This cross member ties the two side rails of a small sprayer together and holds down the front of its plastic tank, which must be free to slide.

- Fits between rail faces 230 mm apart, its top flush with the rails.
- Two upright shoulder screws, 10 mm in diameter, stand 80 mm either side of the middle. Their 25 mm shoulders start at the tank's floor and pass a 1.9 mm deck, this member and a 2.5 mm washer, 20 mm across. The washer must stay loose.
- The tank moves up to 4.5 mm each way along the vehicle and 1 mm across.
- A tray is welded to the front face, 15 mm ahead of the screws. The tank's sump hangs 21 mm behind them.
- Loads: 160 N down at each screw; up to 60 N m of bending from the rails.
- 500 a year, in a wet place.

The shoulder leaves 25 − 1.9 − 2.5 = 20.6 mm for this member. A tube 20 mm high therefore keeps 0.6 mm of play under the washer, and the tank can slide. Its width of 30 mm puts the front face where the tray needs it and leaves 6 mm to the sump with the tank in mid-travel. When the tank slides 4.5 mm forward, 1.5 mm remains.

The slots are 13 × 20 with 5 mm corners. Round a 10 mm shoulder that gives 5 mm each way along the vehicle and 1.5 across. The washer has 3.5 mm of land on either side when it is centred, and 2.5 mm on the narrower side when the tank moves 1 mm across.

The slots take most of the top and bottom walls, so that is the weak section. About 400 mm³ of modulus remains, and 60 N m makes 150 MPa, which S235 carries. The tank's weight adds about 14 MPa. The piece is sawn from 30 × 20 × 2 tube, and the slots are milled through both walls. Its ends are welded to the rails.

CAD program (build123d, mm):

```python
"""Slotted member."""

from build123d import *

RAIL = 40
RAIL_WALL = 2
RAIL_R = 3
RAIL_X = 135
RAIL_IN = RAIL_X - RAIL / 2
CROSS_W = 30
CROSS_H = 20
CROSS_WELL_D = 20
CROSS_HOLE = 11
TANK_SLOT = (13, 20, 5)
TANK_BOLT_X = 80
DOWN = (Align.CENTER, Align.CENTER, Align.MAX)
CUT = Mode.SUBTRACT
slotted = True

with BuildPart() as member:
    with BuildSketch(Plane.YZ):
        RectangleRounded(CROSS_W, CROSS_H, RAIL_R)
        RectangleRounded(CROSS_W - 2 * RAIL_WALL, CROSS_H - 2 * RAIL_WALL, RAIL_R - RAIL_WALL, mode=CUT)
    extrude(amount=RAIL_IN, both=True)
    if slotted:
        with BuildSketch(), GridLocations(2 * TANK_BOLT_X, 1, 2, 1):
            RectangleRounded(*TANK_SLOT)
        extrude(amount=CROSS_H, both=True, mode=CUT)
    else:
        with GridLocations(2 * TANK_BOLT_X, 1, 2, 1):
            Hole(CROSS_HOLE / 2)
            Cylinder(CROSS_WELL_D / 2, CROSS_H, align=DOWN, mode=CUT)  # not run here: a member without slots takes bolts, whose heads pass its lower wall

result = member.part
```
